This is the cover of an electric valve actuator's gearmotor, 1,500 a year. It keeps hands and dust out and holds the cable socket. Measure back from its front face, along the centre line.

- A plate 47.5 mm square with R2 corners, 4 thick, closes the front flush. It has a 2.4 mm hole at ±21.5, ±21.5 in each corner, for 2.2 × 8 screws with their heads seated 2 mm down.
- A round gear of 44 mm lies at 10 to 24, and a motor 42.3 mm square with 4.5 mm corner chamfers at 31 to 71. The motor hangs from its front end.
- The socket's shell is 8 mm across with a flat 3.5 mm from its centre. It stands 9 mm off the centre line, toward the middle of one side, with its flat facing the centre line. Its inner flange seats at 85.5. The cable pulls on it.

The outside may reach 60 °C and must stay within 60 × 60 × 100 mm. Its sides should be parallel.

A deep, closed box that carries little load suits injection moulding at 1,500 a year, here in PC-ABS. The core needs draft, so the room narrows by 0.6 degrees a side, and the wall grows from 2.2 mm near the front to 3.1 at the back. That still clears the motor. Draft outside as well would taper the sides, so four slides form them parallel and meet along the chamfered edges.

The section is 50.8 mm square. Its edges carry 7.5 mm chamfers, except in a 12.5 mm band at the front. The band's full corners give solid plastic for four screw pilots, 1.75 mm wide and 6.7 deep. A 47.8 mm recess takes the plate with 0.15 mm a side.

Four ribs reach forward to 64 mm and overlap the motor's rear by 7 mm with about 0.2 mm of play, which steadies the long cover. The socket's hole is D-shaped, so the shell cannot turn when its nut is tightened.

The model, in build123d:

```python
"""Housing. z = 0 is its front face and z points forward, so places measured back from it are negative."""

import math
from build123d import *

SQUARE, LENGTH, BAND, CORNER = 50.8, 88, 12.5, 7.5
RIDGE = 0.3  # crease along each long chamfer, where the mould's slides meet
BAND_SLOPE, BAND_STEP = 0.5, 5  # draft on the back of the band's corners
REAR_ROUND, BAND_ROUND, BAND_BLEND = 1, 0.5, 0.6
WALL, CORNER_WALL, REAR_WALL, DRAFT = 2.2, 2.5, 2.5, 0.6
MOUTH, MOUTH_ROUND = 47.8, 1.5
CASE_SCREW_XY = 21.5
CASE_PILOT = 1.75
CASE_PILOT_AT = -10.7
RIB_W, RIB_AT, RIB_PLAY = 1.3, -64, 0.2  # ribs that steady the housing on the motor
SHELL_PLAY = 0.2  # of the socket's shell in its D-shaped hole
PLATE_T = 4
FRAME = 42.3
SOCKET_X = -9
SHELL_D = 8
SHELL_FLAT = 3.5


def square_of(half):
    return [(half, half), (-half, half), (-half, -half), (half, -half)]


UP = (Align.CENTER, Align.CENTER, Align.MIN)


def octagon(size, corner, z=0):
    with BuildSketch(Plane.XY.offset(z)) as outline:
        Rectangle(size, size)
        chamfer(outline.vertices(), corner)
    return outline.sketch


def shell_outline(play=0, z=0):
    """The section of the socket's shell, whose flat keeps it from turning."""
    with BuildSketch(Plane.XY.offset(z)) as outline:
        Circle((SHELL_D + play) / 2)
        with Locations((SHELL_FLAT + play / 2, 0)):
            Rectangle(SHELL_D, SHELL_D, align=(Align.MIN, Align.CENTER), mode=Mode.SUBTRACT)
    return outline.sketch


def housing_skin():
    half, ridge = SQUARE / 2, SQUARE / 2 - CORNER / 2 + RIDGE / math.sqrt(2)
    quarter = [Vector(half, half - CORNER), Vector(ridge, ridge), Vector(half - CORNER, half)]
    with BuildPart() as skin:
        with BuildSketch():
            Polygon(*[spot.rotate(Axis.Z, 90 * k) for k in range(4) for spot in quarter], align=None)
        extrude(amount=-LENGTH)
        fillet(skin.edges().group_by(Axis.Z)[0], REAR_ROUND)
        with BuildSketch():
            RectangleRounded(SQUARE, SQUARE, BAND_ROUND)
        extrude(amount=-BAND)
        with BuildSketch(Plane.XY.offset(-BAND)):
            RectangleRounded(SQUARE, SQUARE, BAND_ROUND)
        with BuildSketch(Plane.XY.offset(-BAND - BAND_SLOPE)):
            RectangleRounded(SQUARE - 2 * BAND_STEP, SQUARE - 2 * BAND_STEP, BAND_ROUND)
        loft(ruled=True)
        # The long chamfers blend into the back of the band.
        steps = skin.edges().filter_by(lambda edge: -BAND - BAND_SLOPE < edge.center().Z < -BAND and max(abs(edge.center().X), abs(edge.center().Y)) < half - 1)
        fillet(steps.filter_by(lambda edge: edge.length > CORNER / 2), BAND_BLEND)
    return skin.part


floor = REAR_WALL - LENGTH
inner_corner = CORNER + CORNER_WALL * math.sqrt(2) - 2 * WALL
rib_tip = FRAME / 2 + RIB_PLAY
with BuildPart() as room:
    extrude(octagon(SQUARE - 2 * WALL, inner_corner), amount=floor, taper=DRAFT)
    fillet(room.edges().filter_by(lambda edge: edge.center().Z < -1), 1)
with BuildPart() as ribs:
    with BuildSketch(Plane.XY.offset(floor - 0.5)):
        with PolarLocations(rib_tip + 1.2, 4):
            Rectangle(2.8, RIB_W)
    extrude(amount=RIB_AT - floor + 0.5, taper=DRAFT)
with BuildPart() as housing:
    add(housing_skin())
    add(room.part, mode=Mode.SUBTRACT)
    add(ribs.part)
    with BuildSketch(Plane.XY.offset(-PLATE_T)):
        RectangleRounded(MOUTH, MOUTH, MOUTH_ROUND)
    extrude(amount=PLATE_T, taper=-1, mode=Mode.SUBTRACT)
    with Locations(*[(x, y, CASE_PILOT_AT) for x, y in square_of(CASE_SCREW_XY)]):
        Cone(CASE_PILOT / 2 - 0.03, CASE_PILOT / 2 + 0.03, -PLATE_T - CASE_PILOT_AT, align=UP, mode=Mode.SUBTRACT)
    with BuildSketch(Plane.XY.offset(-LENGTH)):
        with Locations((SOCKET_X, 0)):
            add(shell_outline(SHELL_PLAY))
    extrude(amount=REAR_WALL, taper=-1, mode=Mode.SUBTRACT)

result = housing.part
```
